The grab's rotator ends below in a shaft of 67.9 mm. Your part receives that shaft and ties it to the grab's frame.

It stands on a 20 mm steel plate with a central hole of 90.5 mm, and is joined to it for good. The plate is bolted onto the frame's 12 mm top, which closes the hole from below. Heights count from the plate's top. A removable cross pin of 39.9 mm passes through shaft and socket at height 39; its head and its clip leave room for 118 mm across. At height 100 the shaft has a hose nut of 22 mm across flats on each of two opposite sides, in line with the pin. A spanner must reach both.

The pin hangs 33 kN on the socket and turns it with up to 1,080 N m. Water and grit run down the shaft. One per grab, 400 a year.

A thick ring does all of this, given a drain hole in the frame's top, so it is turned from S355, which welds well to the plate. The outside is 116 mm, inside the pin's grip, and the bore is 68 mm. That leaves a 24 mm wall.

The wall has to bear the 40 mm cross pin. The hanging load gives 33 kN / (2 × 24 × 40) = 17 MPa. The torque adds a couple of about 12 kN a side, or 12 MPa. Both are low, so the hole should keep its shape.

The ring is 84 mm tall. Two shallow notches in its upper rim, 7 mm deep, follow a 23 mm radius round the hose nuts and leave about 10 mm under each for the spanner.

Below, a 90 mm spigot, 5 mm deep, centres the socket in the plate before welding, and the foot flares by 4 mm. Both ends of the bore are chamfered for the shaft.

The bore is open below, but the frame's top closes the plate's hole. Without a drain, water that gets past the shaft would stand 39 mm deep, from the frame's top up to the lowest point of the cross pin's hole, where it would rust the steel and might freeze. A hole through the socket's wall would lie above the plate and leave at least 20 mm standing. So the designer of the frame's top is asked for a 12 mm drain hole through it, under the middle of the bore.

The part in CadQuery (millimetres):

```python
"""Socket."""

import cadquery as cq

LEAD = 1  # lead-in chamfer
SEAM = 4  # the foot flares outward by this much; its weld to the plate is not drawn
CARRIER_H = 288
ADAPTER_T = 20
SOCKET_D, SOCKET_H, SOCKET_BORE, SOCKET_NOTCH_R = 116, 84, 68, 23  # takes a 68 mm rotator shaft
SOCKET_PILOT_D, SOCKET_PILOT_H = 90, 5
CROSS_PIN_D = 40
CROSS_PIN_Z = 347
SHAFT_PORT_Z = 408


def turned(profile):
    """The solid of revolution of (radius, length) points."""
    return cq.Workplane("XZ").polyline(profile).close().revolve(360, (0, 0, 0), (0, 1, 0))


SOCKET_Z = CARRIER_H + ADAPTER_T
SOCKET_OUT = [(SOCKET_PILOT_D / 2 - LEAD, -SOCKET_PILOT_H), (SOCKET_PILOT_D / 2, LEAD - SOCKET_PILOT_H), (SOCKET_PILOT_D / 2, 0), (SOCKET_D / 2 + SEAM, 0), (SOCKET_D / 2 + SEAM, 1),
              (SOCKET_D / 2, SEAM + 2), (SOCKET_D / 2, SOCKET_H - 2), (SOCKET_D / 2 - 2, SOCKET_H)]
SOCKET_IN = [(SOCKET_BORE / 2 + LEAD, SOCKET_H), (SOCKET_BORE / 2, SOCKET_H - LEAD), (SOCKET_BORE / 2, LEAD - SOCKET_PILOT_H), (SOCKET_BORE / 2 + LEAD, -SOCKET_PILOT_H)]

cross_holes = (
    cq.Workplane("XZ")
    .moveTo(0, CROSS_PIN_Z - SOCKET_Z)
    .circle(CROSS_PIN_D / 2)
    .moveTo(0, SHAFT_PORT_Z - SOCKET_Z)  # room for the hose nuts
    .circle(SOCKET_NOTCH_R)
    .extrude(SOCKET_D, both=True)
)

socket = turned(SOCKET_OUT + SOCKET_IN).cut(cross_holes)

result = socket
```
